This part carries the stator of a water-cooled spindle motor and removes 600 W with 3 l/min of water at up to 3 bar. From its front face, the 80.05 mm stator core lies at 52 to 152 mm; a 61.98 mm spigot enters the front 13 mm and an 80.18 mm hub the rear 33 mm. A 213 mm long sleeve of 104.97 mm bore closes the outside.

Water enters and leaves at the rear at 300 and 120 degrees on a 92 mm circle, and must also visit the front housing at 180 and 120 degrees on a 73 mm circle. Seal air crosses end to end at 150 degrees on a 90 mm circle. Four M5 screws hold each flange, on 96 mm in front (from 0 degrees) and 92 mm behind (from 45 degrees), with a 3 mm dowel at 345 degrees on each circle. We build 2,000 a year.

Water has to go forward and come back, so two spiral starts are cut into the outside: one for each direction. Each is 11.5 x 2.9 mm with a 30 mm lead and 5.5 turns, which leaves 3.5 mm lands for the sleeve. They end in a 12 mm wide ring groove near the front. Two stops must be fitted there at 150 and 330 degrees, or the water short-circuits past the front housing.

Stainless 304 resists the water and can be welded to the sleeve; both outer ends have 1.5 mm chamfers for that seam. The piece is turned, then the two spirals, which stop blind near the rear, are milled on a rotary axis, and last it is drilled. The 3 mm air hole is drilled from both ends to halve the drill's reach, and keeps 3.1 mm of wall to the spiral and 3.5 mm to the stator bore.

The core enters from the rear through an 80.2 mm bore, shrinks into 80.0 mm and stops on the step to 79 mm.

CAD program (CadQuery, mm):

```python
"""Cooling jacket."""

from math import cos, radians, sin
import cadquery as cq

REARWARD, FORWARD, INWARD = 1, -1, 0
SQUARE, DIAGONAL = range(0, 360, 90), range(45, 360, 90)
M5 = 5
PRESS = 0.02
WELD_EDGE = 1.5  # on body and jacket: a 90 degree vee in each end face, wide enough for the torch to reach its root
EDGE = 0.3
BODY_L = 213
FLANGE_CIRCLE = 96
PORT_CIRCLE = 90
REAR_CIRCLE = 92  # water holes, screws and dowels of the rear housing
INLET = 300
OUTLET, AIR, FEED = 120, 150, 180
WATER_D, CROSS_D, AIR_D = 5, 5.5, 3
PIN_D = 3
DOWEL_SUNK = 5
DOWEL_ANGLE = 345
DOWEL_SEAT = (PIN_D - PRESS, DOWEL_SUNK + 1)
HUB_D = 80.2
STATOR_D = 80
STACK_L = 100
STACK_Z = 52
SPIGOT_D = 62
CHANNEL_CIRCLE = 73
JACKET_D, FRONT_WALL, END_TURN_ROOM = 105, 25.5, STATOR_D - 1
HEADER_D, HEADER_Z, HEADER_W, DAM_ANGLES = JACKET_D - 2 * PIN_D, 16.5, 12, (AIR, AIR + 180)
SPIRAL_D, SPIRAL_W, SPIRAL_LEAD, SPIRAL_TURNS = HEADER_D + 0.2, 11.5, 30, 5.5
SPIRAL_Z = HEADER_Z + (HEADER_W - SPIRAL_W) / 2
SPIRAL_END = SPIRAL_Z + SPIRAL_TURNS * SPIRAL_LEAD
FEED_Z, INLET_Z = HEADER_Z + 3, SPIRAL_END + SPIRAL_W / 2
JACKET_OUTSIDE = [(JACKET_D, 0), (JACKET_D, BODY_L)]
JACKET_BORE = [(SPIGOT_D + 1.6, 0), (SPIGOT_D, 2), (SPIGOT_D, FRONT_WALL), (END_TURN_ROOM, FRONT_WALL), (END_TURN_ROOM, STACK_Z),
               (STATOR_D, STACK_Z), (STATOR_D, STACK_Z + STACK_L), (HUB_D, STACK_Z + STACK_L + 2),
               (HUB_D, BODY_L - 2), (HUB_D + 1.2, BODY_L)]

# Holes: circle, angles, z, way, then the diameter and depth of each bore
JACKET_DOWELS = [(FLANGE_CIRCLE, [DOWEL_ANGLE], 0, REARWARD, DOWEL_SEAT),
                 (REAR_CIRCLE, [DOWEL_ANGLE], BODY_L, FORWARD, DOWEL_SEAT)]
JACKET_FRONT = [(FLANGE_CIRCLE, SQUARE, 0, REARWARD, (4.2, 13), (M5, 11)),
                (CHANNEL_CIRCLE, (FEED, OUTLET), 0, REARWARD, (WATER_D, FEED_Z + 3))]
JACKET_REAR = [(REAR_CIRCLE, DIAGONAL, BODY_L, FORWARD, (4.2, 13), (M5, 11)),
               (REAR_CIRCLE, (INLET, OUTLET), BODY_L, FORWARD, (WATER_D, BODY_L - INLET_Z + 3.5))]
JACKET_AIR = [(PORT_CIRCLE, [AIR], z, way, (AIR_D, BODY_L / 2 + 1)) for z, way in ((0, REARWARD), (BODY_L, FORWARD))]
WATER_CROSS = [(JACKET_D, (INLET, OUTLET), INLET_Z, INWARD, (CROSS_D, 7.5)),
               (JACKET_D, (FEED, OUTLET), FEED_Z, INWARD, (CROSS_D, 17))]


def polar(circle, angle, z=0):
    return (circle / 2 * cos(radians(angle)), circle / 2 * sin(radians(angle)), z)


def mouths(circle, angles, z, way):
    """A plane at the mouth of each hole, looking into it."""
    inward = 0 if way else -2
    return [cq.Plane(polar(circle, a, z), normal=polar(inward, a, way)) for a in angles]


def drill(body, *patterns):
    for circle, angles, z, way, *bores in patterns:
        for mouth in mouths(circle, angles, z, way):
            for d, depth in bores:
                body = body.cut(cq.Workplane(mouth).circle(d / 2).extrude(depth))
    return body


half_turn = (
    cq.Workplane("XZ")
    .moveTo(SPIRAL_D / 2, 0)
    .rect(JACKET_D - SPIRAL_D, SPIRAL_W, centered=False)
    .sweep(cq.Wire.makeHelix(SPIRAL_LEAD, SPIRAL_LEAD / 2, SPIRAL_D / 2), isFrenet=True)
)

jacket = (
    cq.Workplane("XZ")
    .polyline([(d / 2, z) for d, z in JACKET_OUTSIDE + JACKET_BORE[::-1]])
    .close()
    .revolve(360, (0, 0, 0), (0, 1, 0))
)
jacket = jacket.edges(cq.selectors.RadiusNthSelector(-1)).chamfer(WELD_EDGE)
jacket = jacket.edges(cq.selectors.RadiusNthSelector(0)).edges(">Z").chamfer(EDGE)

header = (
    cq.Workplane("XY", origin=(0, 0, HEADER_Z))
    .circle(JACKET_D / 2 + 1)
    .circle(HEADER_D / 2)
    .extrude(HEADER_W)
)
recess = cq.Workplane("XY", origin=(0, 0, STACK_Z)).circle((STATOR_D + 0.6) / 2).extrude(3)
jacket = jacket.cut(header).cut(recess)

for n in range(round(2 * SPIRAL_TURNS)):
    for angle in DAM_ANGLES:
        jacket = jacket.cut(
            half_turn.rotate((0, 0, 0), (0, 0, 1), angle).translate((0, 0, SPIRAL_Z + n * SPIRAL_LEAD / 2))
        )

jacket = drill(jacket, *JACKET_FRONT, *JACKET_REAR, *JACKET_AIR, *JACKET_DOWELS, *WATER_CROSS)

result = jacket
```
